- Stub that carries a small wheel on the side of a sprung crank. The wheel pushes up under a rail flange to give a robot's driven wheels more grip.
- Crank: flat face 12 mm high, with a 5.5 mm hole through its 28 mm width, on the stub's axis.
- Bearing: 608 (8 × 22 × 7 mm). Its near face stands 12 mm from the crank's face, and its inner ring must be clamped.
- Load: 150 N across the axis at the middle of the bearing, steady in direction.
- Indoors, with dust and some damp.
- 240 a year.

A stepped round stub is a simple turned part, and 303 stainless machines freely and needs no coating.

The foot is 14 mm in diameter, so it covers the full height of the crank's face. It steps down to 12 mm before the bearing, which makes a shoulder that touches only the inner ring. The journal is 7.97 mm for a slip fit and ends 0.2 mm inside the bearing's far face, so the retaining screw clamps the ring and not the stub.

One M5 thread runs right through. An M5 × 35 screw comes through the crank and enters 7 mm. An M5 × 10 screw holds the bearing from the other end. In a length of 18.8 mm their tips stay about 2 mm apart.

Stress is no concern: 150 N × 3.5 mm on the hollow journal gives about 13 MPa.

The part in build123d (millimetres):

```python
"""Pressure post."""

from build123d import *

DOWN = (0, 0, -1)
RIGHT = (1, 0, 0)
BACK = (0, 1, 0)
ORIGIN = (0, 0, 0)


def pair(half, about=0):
    return [about - half, about + half]


def grid(xs, ys, zs):
    xs, ys, zs = (v if isinstance(v, (list, tuple, range)) else [v] for v in (xs, ys, zs))
    return [(x, y, z) for x in xs for y in ys for z in zs]


BEARINGS = {"608": (8, 22, 7), "688": (8, 16, 5), "6001": (12, 28, 8), "6004": (20, 42, 12), "6804": (20, 32, 7), "6805": (25, 37, 7)}
LEAD_IN = 0.4
SLIP = 0.03
NIP = 0.2
PRESSURE_POST_D = 14
PRESSURE_POST = 12


def facing(point, out, x=None):
    return Plane(point, x_dir=x or (BACK if abs(out[0]) > 0.9 else RIGHT), z_dir=out)


def boss(points, out, d, height, mode=Mode.ADD):
    with Locations([facing(p, out).location for p in points]):
        Cylinder(d / 2, abs(height), align=(Align.CENTER, Align.CENTER, Align.MIN if height > 0 else Align.MAX), mode=mode)


def drill(points, out, d, depth):
    """Holes in the face that looks along out."""
    boss(points, out, d, -depth, Mode.SUBTRACT)


def turned(start, steps, bores=()):
    """A revolved body with chamfered corners. steps: (diameter, up to z); bores: (diameter, from z, to z)."""
    with BuildSketch() as half:
        for (d, z1), z0 in zip(steps, [start] + [z for _, z in steps]):
            with Locations((0, z0)):
                Rectangle(d / 2, z1 - z0, align=Align.MIN)
        for d, z0, z1 in bores:
            with Locations((0, z0)):
                Rectangle(d / 2, z1 - z0, align=Align.MIN, mode=Mode.SUBTRACT)
        face = half.face()
        short = [v for e in face.edges() if e.length < 2 * LEAD_IN for v in e.vertices()]
        proud = [v for v in face.vertices() if v.X > 0.1 and v not in short and sum(face.is_inside(p) for p in grid(pair(0.01, v.X), pair(0.01, v.Y), 0)) == 1]
        if proud:
            chamfer(proud, LEAD_IN)
    revolve(Plane.XZ * half.sketch, Axis.Z)


def roller_post_blank(d, height):
    bore, _, width = BEARINGS["608"]
    with BuildPart() as post:
        turned(0, [(d, height - 7), (12, height), (bore - SLIP, height + width - NIP)])
    return post.part


with BuildPart() as post:
    add(roller_post_blank(PRESSURE_POST_D, PRESSURE_POST))
    drill([ORIGIN], DOWN, 5, 2 * PRESSURE_POST)

result = post.part
```
